Needed: 1,000 a year.

- Joins a sheet-metal fan wheel to a motor shaft that hangs down into a humid chamber.
- Datum: the shaft's lower end.
- Shaft 5.96 mm across, with a flat 2.5 mm from its axis over the lowest 14 mm.
- The wheel's disc is stainless steel, 0.91 mm thick, with a 10.1 mm hole. Its underside belongs 15.1 mm above the datum, and its blades hang down from 30 mm radius outward.
- A fixed sleeve ends 19.2 mm above the datum.
- The motor gives 10 W at 2,500 rpm.
- Wheel and hub go on together from below and must come off again.
- 37 °C and over 90% humidity; 180 °C when sterilising.

The torque is small: 10 W / 262 rad/s = 0.038 N m, or about 15 N at the shaft's flat. One set screw holds that and lets the wheel come off.

304 resists the humidity and welds to the stainless disc. I turn the hub from bar and ream the bore to 6 mm, so that the wheel runs true on the 5.96 mm shaft.

The body is 16 mm across and 14 mm high. That leaves a 5 mm wall, all of it thread for an M4 screw. The screw sits 6 mm above the lower face, near the middle of the shaft's flat.

On top, a 10 mm spigot 2 mm high centres the disc, which rests on the shoulder. The spigot stands 1.1 mm proud for the weld and still clears the fixed sleeve by 2.1 mm.

The model, in CadQuery:

```python
"""Wheel hub. z = 0 is its lower face, 1.1 mm above the shaft's lower end."""

import cadquery as cq

HUB_H, HUB_BORE, SET_SCREW = 14, 6, 6
WHEEL_HUB = [(8, 0), (8, HUB_H), (5, HUB_H), (5, HUB_H + 1.5), (4.5, HUB_H + 2)]

hub = (
    cq.Workplane("XZ")
    .polyline([(HUB_BORE / 2, 0), *WHEEL_HUB, (HUB_BORE / 2, HUB_H + 2)])
    .close()
    .revolve(360, (0, 0), (0, 1))
)

set_screw_hole = cq.Workplane("XZ").moveTo(0, SET_SCREW).circle(4 / 2).extrude(10)

result = hub.cut(set_screw_hole)
```
